This is the hot piece of a 3D printer's print head: it melts the filament at 250 °C. Nozzle and heat break both screw into it with M6 on one upright axis and lock against each other inside. From the plane where they meet, the nozzle's thread reaches 6 down and the heat break's 5 up. A 40 W cartridge, 6 × 20, heats it, and a 3 × 12 cartridge measures its temperature; their leads leave to the left. Both must be held and be replaceable. A cooled sink begins 8 above the meeting plane and must stay at least 3 away. The surrounding parts leave 15 to each side of the axis, 12 behind and 20 in front, and a cover 1.5 thick still has to fit round the block. 10,000 are needed yearly.

A small block heats fast and steadily, so everything sits close to the axis. The block is 20 wide, as long as the cartridge, 23 deep and 10 high. It weighs about 10 g and takes 9.7 × 0.9 × 230 / 40 = 50 s to heat, before losses and the nozzle's share.

The 6 mm heater bore crosses 8 in front of the axis and leaves 2 mm to the M6 thread. The 3 mm sensor bore is 5.7 behind it, close to the melt. An M3 set screw from the front holds the heater, and another from below the sensor.

The block reaches from 5.5 below the meeting plane to 4.5 above. The nozzle's hexagon thus stays 0.5 clear, and tightening presses nozzle and heat break together instead of onto the block.

Aluminium 6061 spreads the heat well. Flat bar is sawn, then drilled, reamed and tapped; no face needs milling.

The part in FreeCAD (millimetres):

```python
"""Heater block.

The upright axis is z; z = 0 is the block's middle, 0.5 below the plane where nozzle and heat break meet.
"""

import FreeCAD as App
import Part
from FreeCAD import Vector

UP = Vector(0, 0, 1)
BACK = Vector(0, 1, 0)
RIGHT = Vector(1, 0, 0)
BREAK_D = 6
BLOCK_W = 20
BLOCK_H = 10
BLOCK_FRONT = 14
BLOCK_BACK = 9
HEATER_D = 6
HEATER_Y = -8
PROBE_D = 3
PROBE_Y = 5.7
PROBE_SCREW = -6


def drill(shape, point, way, diameter, depth):
    return shape.cut(Part.makeCylinder(diameter / 2, depth, Vector(*point), way))


hot = Part.makeBox(BLOCK_W, BLOCK_FRONT + BLOCK_BACK, BLOCK_H, Vector(-BLOCK_W / 2, -BLOCK_FRONT, -BLOCK_H / 2))
hot = drill(hot, (0, 0, -BLOCK_H / 2), UP, BREAK_D, BLOCK_H)
hot = drill(hot, (-BLOCK_W / 2, HEATER_Y, 0), RIGHT, HEATER_D, BLOCK_W)
hot = drill(hot, (-BLOCK_W / 2, PROBE_Y, 0), RIGHT, PROBE_D, BLOCK_W)
hot = drill(hot, (0, -BLOCK_FRONT, 0), BACK, 3, BLOCK_FRONT + HEATER_Y)
hot = drill(hot, (PROBE_SCREW, PROBE_Y, -BLOCK_H / 2), UP, 3, BLOCK_H / 2)

result = hot
Part.show(result)
```
